A large push button on a toy needs something under it that closes a contact and lifts it again. Take the top face of the circuit board as datum. The board is 1.6 mm thick and 20 mm wide, with two 1.8 mm holes 7.5 mm either side of the centre and bare contact combs in the middle, to be bridged by a bought conductive pill, 4 mm across and 0.5 mm thick. The button's stem, a cross 4.6 mm wide, ends 7.2 mm above the board at rest and 5.2 mm at the bottom of its stroke, where the button has its own stop. Contact should come in the first half of the stroke, at no more than 5 N, for small fingers. Dry indoor use; 40,000 a year.

One piece of silicone can be both spring and pill holder, so I press it in a mould onto the conductive pill.

It stands 7.5 mm high, 0.3 mm more than the room under the stem, so the button never rattles. The pill hangs 0.9 mm above the board; less that 0.3 mm, contact comes after 0.6 mm of the 2 mm stroke. The other 1.4 mm squeezes the solid plunger, 6.6 mm tall with its pill, by about a fifth.

A sloping web about 0.8 mm thick carries the plunger and gives the return force. I expect about 3 N at contact, to be tested. The foot is a flat ring 18.4 mm across, inside the board's width, with a 0.3 mm deep vent so that trapped air doesn't slow the key. Two pegs fill the 1.8 mm holes, and their 2.5 mm heads snap out below the board, so no glue is needed.

The part in build123d (millimetres):

```python
"""Contact dome. Silicone key: it returns the button, and presses its carbon pill on the board's pads after 0.6 mm and about 3 N; its plunger takes the rest of the stroke"""

import math
from build123d import *

DOME_HIGH = 7.5
DOME_PEG_X = 7.5
PILL_T = 0.5
PILL_GAP = 0.9
BOARD_T = 1.6
SIDES = (1, -1)
CUT = Mode.SUBTRACT


def tan(degrees):
    return math.tan(math.radians(degrees))


def slab(xs, ys, zs, along="y", draft=0):
    """A rib or pocket between these limits, which hold at the first limit along that axis; toward the second it widens by its draft."""
    spans, k = (xs, ys, zs), "xyz".index(along)
    start, end = spans[k]
    a, b = (abs(spans[(k + i) % 3][1] - spans[(k + i) % 3][0]) for i in (1, 2))
    way, across = (Vector([float(i == j % 3) for i in range(3)]) for j in (k, k + 1))
    way *= math.copysign(1, end - start)
    foot = Vector([start if i == k else sum(spans[i]) / 2 for i in range(3)])
    plane, grow = Plane(foot, x_dir=across, z_dir=across.cross(way)), abs(end - start) * tan(draft)
    return Solid.make_wedge(a, abs(end - start), b, -grow, -grow, a + grow, b + grow, Plane(plane.from_local_coords((-a / 2, 0, -b / 2)), plane.x_dir, plane.z_dir))


def turned(*corners):
    """A body of revolution about z; a third number rounds that corner of its profile."""
    with BuildPart() as part:
        with BuildSketch(Plane.XZ) as profile:
            Polygon(*(c[:2] for c in corners), align=None)
            for r, z, *radius in corners:
                if radius:
                    fillet(profile.vertices().sort_by_distance((r, z, 0))[0], radius[0])
        revolve(axis=Axis.Z)
    return part.part


with BuildPart() as dome:
    add(turned((0, PILL_GAP + PILL_T), (2.4, PILL_GAP + PILL_T), (2.5, 3.4), (3, 3.4), (5.2, 0.8), (5.3, 0), (9.2, 0), (9.2, 1.2), (5.95, 1.2), (3.5, 4.05), (3.3, DOME_HIGH), (0, DOME_HIGH)))
    add(slab((-0.6, 0.6), (4, 10), (-1, 0.3)), mode=CUT)  # air vent
    with Locations(*[(s * DOME_PEG_X, 0, 0) for s in SIDES]):
        add(turned((0, 0.5), (0.9, 0.5), (0.9, -BOARD_T), (1.25, -BOARD_T), (0.6, -BOARD_T - 1.8), (0, -BOARD_T - 1.8)))

result = dome.part
```
